The load deck of a warehouse carrier stands clear above its chassis. This part is one of the front supports.

- Foot: on a horizontal steel plate 8 mm thick, which may be drilled. It is welded there for good.
- Head: 162.5 mm above that plate, under a 30 mm square deck tube with 3 mm walls and a 9 mm hole. An M8 x 16 screw comes down through the tube's lower wall. The deck must come off for service.
- With the deck off, the vehicle is lifted by M8 eyebolts with 13 mm shanks in the same places.
- Load: 1.5 kN downward, and 150 N sideways at the head when the laden vehicle brakes.
- The support must not be wider than the tube.
- Dry indoor use, 200 a year.

Pressure alone would allow a very thin post: 1.5 kN on a 25 mm bar is only 3 MPa. The sideways force at the head matters more. It bends the foot with 150 x 162.5 = 24,400 N mm. A 12 mm bar would see 144 MPa there; the 25 mm bar sees 16 MPa, and gives the deck tube a broad seat.

The post is turned from S235 bar, so shoulder and head are square to the axis and the length of 162.5 mm is held in the lathe. A spigot of 12 mm diameter and 5 mm length drops into a hole in the plate and centres the post for welding round the shoulder.

The head has an M8 thread 18 mm deep in a hole drilled to 22 mm. Both the deck screw and the eyebolt reach 13 mm into it, so neither bottoms.

The part in FreeCAD (millimetres):

```python
"""Front post."""

import math
import FreeCAD as App
import Part
from FreeCAD import Vector

HEIGHT = 315
WALL = 3.5  # of the vehicle's plastic cover, which lies on the deck plate
PAD_T = 8
CASTER_HEIGHT = 105
POST_D = 25
POST_SPIGOT_D = 12
POST_SPIGOT = 5
POST_THREAD = 18
POST_DRILLED = 22
TUBE = 30
DECK_T = 6
SHELF_TOP = CASTER_HEIGHT + PAD_T
DECK_TOP = HEIGHT - WALL
RAIL_TOP = DECK_TOP - DECK_T
RAIL_Z = RAIL_TOP - TUBE
LEAD_IN = 0.5
PITCH = {3: 0.5, 4: 0.7, 5: 0.8, 6: 1, 8: 1.25, 10: 1.5, 12: 1.75}


def rims(part, diameter, *heights):
    """The round edges of that diameter about Z at those heights."""
    return [e for e in part.Edges if isinstance(e.Curve, Part.Circle) and abs(2 * e.Curve.Radius - diameter) < 0.1 and math.hypot(e.Curve.Center.x, e.Curve.Center.y) < 0.1 and any(abs(e.Curve.Center.z - z) < 0.01 for z in heights)]


foot_z = SHELF_TOP

length = RAIL_Z - foot_z
part = Part.makeCylinder(POST_D / 2, length)
part = part.fuse(Part.makeCylinder(POST_SPIGOT_D / 2, POST_SPIGOT, Vector(0, 0, -POST_SPIGOT))).removeSplitter()
part = part.makeChamfer(LEAD_IN, rims(part, POST_D, length) + rims(part, POST_SPIGOT_D, -POST_SPIGOT))
top = Vector(0, 0, length)
down = Vector(0, 0, -1)
part = part.cut(Part.makeCylinder(8 / 2, POST_THREAD, top, down))
part = part.cut(Part.makeCylinder((8 - PITCH[8]) / 2, POST_DRILLED, top, down))

result = part.removeSplitter()
Part.show(result)
```
